Needed: 300 a year, as left and right pairs from one shape.

Inside a robot's sealed aluminium tub, each of two bumper rods needs a rear support, which also holds the switch that senses a hit.

Datum: the rod's axis, which runs fore and aft.

- The tub's side wall is 35 mm outboard and its floor 59 mm below; the bend between them has a 2 mm inside radius. The tub is powder coated with the support welded in, before the bush is fitted.
- The rod, 11.85 mm thick, slides 30 mm in a bought snap-in bush. The bush has a 14 mm seat, grips 3 mm of material and has a 17 mm flange in front.
- A coil spring, 21 mm outside, pushes rearward on the support's front face around that flange with 9 to 26 N.
- A sensor with an M8 × 1 thread lies parallel to the rod, 19 mm below it, between two nuts 13 mm across flats.
- A hit on the bumper presses the rod sideways or vertically with up to 85 N.

A flat plate square to the rod can do all three jobs: hold the bush, seat the spring and clamp the sensor. The bush grips 3 mm, so that is the sheet. I use 5052-H32, which welds well to an aluminium tub.

The plate stands on the floor and against the side wall, and is welded along both. Two edges at right angles hold it against vertical and sideways load without a bent foot. Its corner has a 2 mm radius to sit in the tub's bend.

The plate reaches 13 mm above and inboard of the axis, which covers the spring's 10.5 mm radius. Below the sensor, the inboard edge slants back to the axis at the floor.

The outline is laser cut. The 14 mm bush hole is then drilled, because the snap fit depends on it. For the same reason a flanged plug masks the hole and its rims while the tub is coated: 0.08 mm of powder on each surface would narrow the hole, and thicken the 3 mm that the bush grips, by 0.16 mm. The sensor's hole is 8.4 mm, and its two nuts set the switching point along the thread.

The model, in FreeCAD:

```python
"""Sensor lug. It stands on the floor and against the side; its origin is on the rod's axis, X points outboard and Y up."""

import FreeCAD as App
import Part
from FreeCAD import Vector

GUIDE_X = 125
GUIDE_Z = 111
TUB_HALF = 162
TUB_FLOOR = 50
TUB_T = 2
WALL_T = 3
FLOOR_Z = TUB_FLOOR + TUB_T
CLIP_BUSH_D = 14
SENSOR_LUG_EDGE = 13
SENSOR_DROP = 19


def rounded(corners):
    """A plate, WALL_T thick about z = 0, within corners (u, v) or (u, v, radius)."""
    points = [Vector(c[0], c[1], -WALL_T / 2) for c in corners]
    plate = Part.Face(Part.makePolygon(points + points[:1])).extrude(Vector(0, 0, WALL_T))
    for u, v, radius in (c for c in corners if len(c) > 2):
        corner = [e for e in plate.Edges if e.CenterOfMass.distanceToPoint(Vector(u, v, 0)) < 0.001]
        plate = plate.makeFillet(radius, corner)
    return plate


edge, side, floor = SENSOR_LUG_EDGE, TUB_HALF - TUB_T - GUIDE_X, FLOOR_Z - GUIDE_Z
lug = rounded([(side, floor, TUB_T), (side, edge), (-edge, edge, 10), (-edge, -SENSOR_DROP - edge, 10), (0, floor)])
lug = lug.cut(Part.makeCylinder(CLIP_BUSH_D / 2, WALL_T + 2, Vector(0, 0, -WALL_T / 2 - 1)))
lug = lug.cut(Part.makeCylinder(8.4 / 2, WALL_T + 2, Vector(0, -SENSOR_DROP, -WALL_T / 2 - 1)))

result = lug
Part.show(result)
```
